On our long linear stages, grease thrown off the ball screw can land on the measuring scale beside it. Please design a guard between the two.

Heights are from the aluminium floor of the stage, and distances from the upright plane through the screw's axis. The screw is 16 mm thick, with its axis 22 mm up. Its lead is 10 mm, and it drives the stage at up to 150 mm/s. The scale is a strip 974 mm long, 8 mm wide and 1.5 mm thick, stuck to the floor with its middle 33 mm out.

Two things travel past. The read head's near side is 27 mm out, from 2.5 mm up. The nut's flange is 48 mm across, with a flat 2 mm above the floor; its bracket is 3 mm above the floor, 18 mm to the side there and 25.5 mm at a height of 19 mm. Neither may touch the guard.

The floor has no threads here. There is no load. Each machine has two such stages: 24 guards a year.

To stop grease that flies straight off the screw, the guard has to block the view from screw to scale. An upright leg with its outer face 26 mm out does that, 1 mm clear of the read head. It is 12 mm high. The steepest line from the screw over its top passes 2 mm above the scale's far edge; with a 10 mm leg it would hit the scale.

The guard does not stop all the grease. At 150 mm/s the screw makes 15 turns a second, and its rim moves at only 0.75 m/s. So the grease falls in an arc. At 90 mm/s, the rim moves at 0.45 m/s. Grease that then leaves its top level, 30 mm up, takes 57 ms to get 26 mm out and falls 16 mm on the way. It clears the leg by 2 mm and lands 34 mm out, on the scale. So blocking the view is not enough. A taller leg is no cure, as grease thrown upwards comes down behind it. The screw must therefore be greased thinly and its surplus wiped off, and the scale must be wiped clean each time the screw is greased.

The foot points towards the screw, as the scale leaves only 3 mm on the other side. It is 1.5 mm thick, and the nut's flange passes it with a little under 1 mm to spare.

That makes a plain 12 x 12 x 1.5 mm angle, a stock extrusion, sawn to the scale's 974 mm. It is bonded down along its foot, so neither part needs holes. Aluminium grows with the aluminium floor, which spares the bond over that length. It is black anodised.

The model, in build123d:

```python
"""Scale guard.

z = 0 is the stage's floor. y = 0 is the upright leg's outer face, 26 mm out from the screw's axis, and y runs towards the screw.
"""

from functools import cache
from build123d import *

CUT = Mode.SUBTRACT


def about(half, middle=0):
    return (middle - half, middle + half)


TRAVEL = 914
SCALE_L = TRAVEL + 60
GUARD_W = 12
GUARD_T = 1.5


def block(xs, ys, zs, mode=Mode.ADD):
    """A box between these limits."""
    with Locations((min(xs), min(ys), min(zs))):
        Box(*(abs(b - a) for a, b in (xs, ys, zs)), align=Align.MIN, mode=mode)


@cache
def make_scale_guard():  # shields the scale from grease that flies straight off the screw
    with BuildPart() as guard:
        block(about(SCALE_L / 2), (0, GUARD_W), (0, GUARD_W))
        block(about(SCALE_L / 2), (GUARD_T, GUARD_W), (GUARD_T, GUARD_W), CUT)
    return guard.part


result = make_scale_guard()
```
